- Holds an upright gearmotor on a plywood backing and lets it slide sideways to tension a belt.
- Datum: motor axis, backing face, and the belt's middle height.
- Gearbox: 57 mm square, axis 38 mm from the backing, output face down at height 24; pilot 38.1 mm, four M5 threads on a 47.14 mm square.
- The pulley on its shaft reaches up to height 18.5, with a 22 mm flange radius.
- Backing: M6 threaded inserts at x = ±43, heights 45 and 83.
- An M6 jack screw lies on the belt's line and pulls toward +x; its head bears on a fixed face at x = 90.
- Adjustment: 6 mm each way.
- Load: 300 N belt pull toward -x.
- Indoors; 200 a year.

Only 5.5 mm separates the gearbox's face from the top of the pulley, and the sheet has to fit in there. 4 mm S235 leaves 1.5 mm.

The piece is an angle, 120 mm wide. Its shelf carries the gearbox, and its 75 mm foot lies on the backing. Four slots, 18.6 x 6.6 mm, give the 6 mm each way. With 12 mm washers, the screws stay at least 2.5 mm from the gearbox case.

A 32 mm wide tab folds down from the shelf's end and holds a press-in M6 nut exactly on the belt's line, so tensioning doesn't twist the bracket. Bending there is 300 × 22/85 = 77 MPa.

It is laser cut, folded and zinc plated. The gearbox's screw holes lie close to the bend and are drilled after folding, so that they stay round.

CAD program (build123d, mm):

```python
"""Drive bracket. Slides on its slots; the jack screw draws it by a tab on the belt's line.

X = 0 is the motor's axis. Y points up from the shelf's underside, 20 above the belt's middle; Z points out from the backing.
"""

import math
from build123d import *

PLATE_D = 58
HEAVY_T = 4
TEETH = 24
BELT_PITCH = 5
BELT_BACK = 1.5
BELT_Z = 915
PITCH_D = TEETH * BELT_PITCH / math.pi
PULLEY_D = round(PITCH_D - 1.14, 2)
AXLE_D = PLATE_D - BELT_BACK - PULLEY_D / 2
NEMA_HOLES = 47.14
NEMA_PILOT = 38.1
SHELF_Z, SHELF_W, SHELF_REACH, DRIVE_FOOT = 935, 120, 76, 75
DRIVE_HOLES = [(x, y) for x in (-43, 43) for y in (25, 63)]
TAKE_UP = 6
JACK_TAB_X = 66
JACK_TAB_W = 32
JACK_TAB_L = 34
CLEAR = {2.9: 3.2, 3: 3.4, 3.5: 4, 4: 4.5, 4.2: 5.2, 4.8: 5.2, 5: 5.5, 6: 6.6, 8: 9}    # clearance holes
CLINCH = {3: (4.2, 6.3, 1.5), 6: (8.7, 11, 4)}                        # shank, body, height


def corners(size, inset):
    return [(sx * (size[0] / 2 - inset), sy * (size[1] / 2 - inset)) for sx in (-1, 1) for sy in (-1, 1)]


def shifted(spots, by):
    return [(x + by[0], y + by[1]) for x, y in spots]


NEMA_SQUARE = corners((NEMA_HOLES, NEMA_HOLES), 0)


def folded(t, *path):
    """Section of sheet t thick, lying left of the path, with an inner radius of t at each corner."""
    points = [Vector(*p) for p in path]
    ways = [(b - a).normalized() for a, b in zip(points, points[1:])]
    lefts = [Vector(-w.Y, w.X) for w in ways]
    far = [p + (a + b) * (t / (1 + a.dot(b))) for p, a, b in zip(points, lefts[:1] + lefts, lefts + lefts[-1:])]
    with BuildSketch() as section:
        Polygon(*points, *far[::-1], align=None)
        for p, q, a, b in zip(points[1:], far[1:], ways, ways[1:]):
            outer, inner = (p, q) if a.cross(b).Z > 0 else (q, p)
            fillet(section.vertices().sort_by_distance(outer)[0], 2 * t)
            fillet(section.vertices().sort_by_distance(inner)[0], t)
    return section.sketch


def holes(d, spots, plane=Plane.XY, depth=200):
    """Holes square to the plane, reaching depth to both sides of it."""
    with Locations(*(plane.location * Pos(*spot) for spot in spots)):
        Hole(d / 2, depth)


def slots(length, width, spots, plane=Plane.XY, depth=200, turn=0):
    """Slots square to the plane, reaching depth to both sides of it."""
    with BuildSketch(plane) as outline:
        with Locations(*spots):
            SlotOverall(length, width, rotation=turn)
    extrude(outline.sketch, depth, both=True, mode=Mode.SUBTRACT)


tab = folded(HEAVY_T, (0, 0), (JACK_TAB_X, 0), (JACK_TAB_X, -JACK_TAB_L))
with BuildPart() as bracket:
    extrude(Plane.YZ * folded(HEAVY_T, (0, SHELF_REACH), (0, 0), (DRIVE_FOOT, 0)), SHELF_W / 2, both=True)
    extrude(Plane.XY.offset(AXLE_D) * tab, JACK_TAB_W / 2, both=True)
    slots(CLEAR[6] + 2 * TAKE_UP, CLEAR[6], DRIVE_HOLES)
    holes(NEMA_PILOT + 0.2, [(0, AXLE_D)], Plane.XZ)
    holes(CLEAR[5], shifted(NEMA_SQUARE, (0, AXLE_D)), Plane.XZ)
    holes(CLINCH[6][0], [(BELT_Z - SHELF_Z, AXLE_D)], Plane.YZ)

result = bracket.part
```
